Between two links of the arm there is a ring-shaped gap through which a spanner reaches the coupling screws. Something has to close it against dust, splashes and fingers, yet come away by hand for service.

From the coupling's seat, z = 0: the fixed flange is 111.9 mm across and ends at z = 5.5. Round it, the neighbouring casting ends at z = 4, 116 to 117 mm across. The screw heads reach 54.1 mm from the axis, up to z = 10. The far side of the gap, at z = 10.5, is the flat face of a polyamide ring, 115.3 to 119.2 mm across. It turns up to 175° each way at 150°/s. Grease is allowed. The links cannot be taken apart to fit it. Make 3,000 a year.

The band has to stretch over the links and grip by itself, so it is a closed ring of NBR, which stands grease, compression moulded. Its bore is 109.6 mm. On the 111.9 mm flange it is stretched 2.1%, which holds it without a clamp and keeps it off the screw heads.

The body runs from z = 4 to 9.6, resting against the casting and leaving 0.9 mm to the turning ring. Only a thin lip crosses that gap. It is 0.9 mm thick at the root, 0.35 at the tip and 1.1 high, so it presses 0.2 mm against the ring's face. A thick edge there would drag and wear; this one bends, and wipes on its grease. For service the band is rolled aside onto the link.

The model, in CadQuery:

```python
"""Large band."""

import cadquery as cq

BAND_GAP, BAND_STRETCH, BAND_LIP = 0.9, 1.021, (0.9, 0.35, 1.1)  # lip: root, tip and height


class Module:
    """The sizes of one joint module."""

    def __init__(self, recess, branch_r, nose_r, ring_at, lip_r):
        self.recess = recess
        self.branch_r = branch_r
        self.nose_r = nose_r
        self.ring_at = ring_at
        self.lip_r = lip_r


LARGE = Module(recess=4, branch_r=58, nose_r=57.5, ring_at=10.5, lip_r=56)


def band_section(s):
    """Stretched over the coupling; its greased lip wipes the gap ring."""
    inner, outer, back, lip = round(s.lip_r / BAND_STRETCH, 1), s.branch_r + 0.6, s.ring_at - BAND_GAP, s.nose_r + 0.45
    root, tip, height = BAND_LIP
    return (
        cq.Workplane("XZ")
        .moveTo(inner, s.recess)
        .lineTo(outer - 0.5, s.recess)
        .tangentArcPoint((0.5, 0.5))
        .lineTo(outer, back)
        .lineTo(lip + root / 2, back)
        .lineTo(lip + tip / 2, back + height)
        .lineTo(lip - tip / 2, back + height)
        .lineTo(lip - root / 2, back)
        .lineTo(inner, back)
        .close()
    )


profile = band_section(LARGE)

result = profile.revolve(360, (0, 0, 0), (0, 1, 0))
```
